Two cross-pieces carry a transformer's core and coils, 350 kg together, inside an oil tank 380 mm deep from front to back. Each lies under the core's lower yoke and its two clamping beams, and is held to the beams by M12 bolts at y ±100 mm from its middle. It rests on two rubber pads, 40 mm square and 10 mm thick under load, at y ±60. A tapered pin of 20 mm on the tank's floor, at y = 150, must guide and locate it as the core is lowered blind. The core is earthed elsewhere, so this part mustn't connect it to the tank. Hot oil, up to 95 °C. 600 a year.

The part must carry load and insulate under hot oil. Dried beech does both and is cheap to saw, so each bearer is a plain bar of 60 x 18 mm, 372 mm long. That leaves 4 mm to the tank at each end.

Each pad carries a quarter of the core: 860 N on 40 x 40 mm, or 0.54 MPa, which is light for beech.

The bolts go in from below. Their 13.5 mm holes have seats 30 mm wide and 6 mm deep. A 2.5 mm washer and a 7.5 mm head then stand out by only 4 mm, and stay 6 mm clear of the steel floor. Without the seats they would touch it and earth the clamps there.

The pin's hole is 22 mm, 1 mm free all round, so the taper can find it from above. All holes and seats are bored from the underside in one set-up.

CAD program (build123d, mm):

```python
"""Bearer."""

from build123d import *

LOCATOR_D = 20
LOCATOR_Y = 150
BEARER_W, BEARER_L, BEARER_H, BEARER_SEAT, BEARER_SEAT_D = 60, 372, 18, 6, 30
ROD_Y = 100
CLEAR = {4: 4.5, 5: 5.5, 6: 6.6, 8: 9, 10: 11, 12: 13.5, 20: 21}
UP = (Align.CENTER, Align.CENTER, Align.MIN)
SIDES = (1, -1)
BACK = Rot(-90, 0, 0)
RIGHT = Rot(0, 90, 0)


def pegs(d, start, end, at=((0, 0),), axis="Z", mode=Mode.ADD):
    """Cylinders from start to end along an axis; at gives the other two coordinates in the order x, y, z."""
    mid = (start + end) / 2
    with Locations([{"X": Pos(mid, u, v) * RIGHT, "Y": Pos(u, mid, v) * BACK, "Z": Pos(u, v, mid)}[axis] for u, v in at]):
        Cylinder(d / 2, abs(end - start), mode=mode)


def holes(d, start, end, at=((0, 0),), axis="Z"):
    pegs(d, start, end, at, axis, Mode.SUBTRACT)


at = [(0, s * ROD_Y) for s in SIDES]
with BuildPart() as part:
    Box(BEARER_W, BEARER_L, BEARER_H, align=UP)
    holes(CLEAR[12], 0, BEARER_H, at)
    holes(BEARER_SEAT_D, 0, BEARER_SEAT, at)
    holes(LOCATOR_D + 2, 0, BEARER_H, [(0, LOCATOR_Y)])

result = part.part
```
